Frame of a cable robot's lower half, and roof of the electronics box below it. Datum in mm: x from the middle, y from the hood's front, z from the cable's axis.
- End plates: inner faces at y = 4.5 (with a 1 mm seal) and 515.5. The front one lies downhill and has 6 mm scuppers at x = ±151, z = -237.5. Hood above z = -135.
- Floor's upper face at z = -243. On it: clamp deck, M5 at x = ±135, y = 234 and 286, pushed down with 820 N, with windows 44 x 46 about (±100, 260); four posts, M5 at x = ±100 and ±140, y = 10.5 and 509.5; switch bracket, M3 at (-60, 14) and (-28, 14).
- Through it: 28 mm bushings at (±52, 260), a 10 mm screw between them, 30 mm grommets at (±125, 170).
- Under it: resistor, four M4, 35 x 37 about (0, 110); legs, M6 at (±70, 495).
- Flanks at x = ±179: box cover to y = 225, M3 at y = 30, 100, 200, z = -204. Right: hinge lugs, M5 at y = 123.2 and 396.8, z = -152 and -180; M6 eye at (260, -195). Left: three 12 mm sockets.
- Rain falls in. 20 a year.

Floor and flanks carry the clamp and the hinge, so they are one folded sheet rather than plates joined at the corners. 3 mm 5052 bends without cracking and gives an M3 thread six pitches for the cover's screws.

The trough is 358 mm wide, 109 deep and 510 long. Its corners are 28 mm slopes at 45°, each with two easy bends. The flat floor ends at x = ±148.5, so the deck's screws stand 13.5 mm from a bend, where the sheet is stiff.

All plain openings are laser cut flat. The M3 and M4 threads are tapped after folding. The bushings pass 30 mm holes and the screw a 14 mm one, since the deck guides them and the tray need not. Behind the box, at y = 355 and 445, six 70 mm holes let the rain fall clear; two of 16 mm drain the floor beside the clamp, through the deck's windows. What falls over the box runs down to the front plate's scuppers; their lower edges lie 2.5 mm above the floor, and the seal holds back what stands below them. The sockets stand at y = 250, 280 and 310, behind the box's cover.

The model, in CadQuery:

```python
"""Tray. Drawn as it lies in the robot."""

import cadquery as cq

LENGTH, END_LENGTH, SEAM = 520, 102, 0.5
MIDDLE = LENGTH / 2
PLATE = 3
CHEEK_T = 4
PILLAR_X = 52
BUSHING_D = 28
DECK_SCREWS = [(sx * 135, sy * 26) for sx in (-1, 1) for sy in (-1, 1)]
SCREW_D = 10
FACE_Y = SEAM + CHEEK_T
TRAY_X, TRAY_TOP, TRAY_Z, TRAY_CHAMFER = 179, -137, -246, 28
FLOOR_Z = TRAY_Z + PLATE
SEAL_GAP = 1
WRAP_SCREWS, WRAP_SCREW_Z = (30, 100, 200), -204
UPRIGHT_X = 120
UPRIGHT_T = 12
FOOT_SCREWS = 40
HINGE_T = 15
LUG_T = 10
EYE_AT = (MIDDLE, -195)
LUG_SCREWS = (-152, -180)
LUG_Y = END_LENGTH + HINGE_T + 1.2
LEG_AT = (70, 495)
RESISTOR_AT = (0, 110)
RESISTOR_HOLES = [(sx * 17.5, sy * 18.5) for sx in (-1, 1) for sy in (-1, 1)]
GROMMET_AT = (125, 170)
GROMMET_HOLE = 30
TRAY_SOCKETS, TRAY_SOCKET_Z = (250, 280, 310), -185
BRACKET_SCREWS = [(-60, 14), (-28, 14)]
SOCKET_D = 12
CLEAR = {3: 3.4, 4: 4.5, 5: 5.5, 6: 6.6}


def pair(distance, centre=(0, 0)):
    return [(centre[0] - distance / 2, centre[1]), (centre[0] + distance / 2, centre[1])]


def mirrored(points):
    return [(side * x, y) for side in (1, -1) for x, y in points]


def drill(plane, diameter, depth, points):
    """Holes into the face on the plane."""
    return cq.Workplane(plane).pushPoints(points).circle(diameter / 2).extrude(-depth)


UPRIGHT_Y = (FACE_Y + UPRIGHT_T / 2, LENGTH - FACE_Y - UPRIGHT_T / 2)
FLOOR_SCREWS = mirrored([point for y in UPRIGHT_Y for point in pair(FOOT_SCREWS, (UPRIGHT_X, y))])
LUG_SCREW_Y = (LUG_Y + LUG_T / 2, LENGTH - LUG_Y - LUG_T / 2)
RESISTOR_SCREWS = [(RESISTOR_AT[0] + x, RESISTOR_AT[1] + y) for x, y in RESISTOR_HOLES]

part = (
    cq.Workplane("XY", origin=(0, FACE_Y + SEAL_GAP, TRAY_Z))
    .box(2 * TRAY_X, LENGTH - 2 * FACE_Y - SEAL_GAP, TRAY_TOP - TRAY_Z, centered=(True, False, False))
    .edges("|Y and <Z").chamfer(TRAY_CHAMFER)
    .edges("|Y and (not >Z)").fillet(2 * PLATE)
    .faces("|Y or >Z").shell(-PLATE)
)

floor = cq.Plane.named("XY", origin=(0, 0, FLOOR_Z))
part = (
    part
    .cut(drill(floor, CLEAR[5], PLATE, FLOOR_SCREWS + [(x, MIDDLE + y) for x, y in DECK_SCREWS]))
    .cut(drill(floor, CLEAR[3], PLATE, BRACKET_SCREWS))
    .cut(drill(floor, 4, PLATE, RESISTOR_SCREWS))
    .cut(drill(floor, CLEAR[6], PLATE, mirrored([LEG_AT])))
    .cut(drill(floor, BUSHING_D + 2, PLATE, pair(2 * PILLAR_X, (0, MIDDLE))))
    .cut(drill(floor, SCREW_D + 4, PLATE, [(0, MIDDLE)]))
    .cut(drill(floor, GROMMET_HOLE, PLATE, mirrored([GROMMET_AT])))
    .cut(drill(floor, 70, PLATE, [(x, y) for x in (-90, 0, 90) for y in (355, 445)]))  # drains
    .cut(drill(floor, 16, PLATE, mirrored([(110, MIDDLE - 14)])))  # drains of the deck's windows
)

right = cq.Plane.named("YZ", origin=(TRAY_X, 0, 0))
left = cq.Plane.named("YZ", origin=(PLATE - TRAY_X, 0, 0))
for wall in (right, left):
    part = part.cut(drill(wall, 3, PLATE, [(y, WRAP_SCREW_Z) for y in WRAP_SCREWS]))
part = (
    part
    .cut(drill(right, CLEAR[5], PLATE, [(y, z) for y in LUG_SCREW_Y for z in LUG_SCREWS]))
    .cut(drill(right, CLEAR[6], PLATE, [EYE_AT]))
    .cut(drill(left, SOCKET_D + 0.2, PLATE, [(y, TRAY_SOCKET_Z) for y in TRAY_SOCKETS]))
)

result = part
```
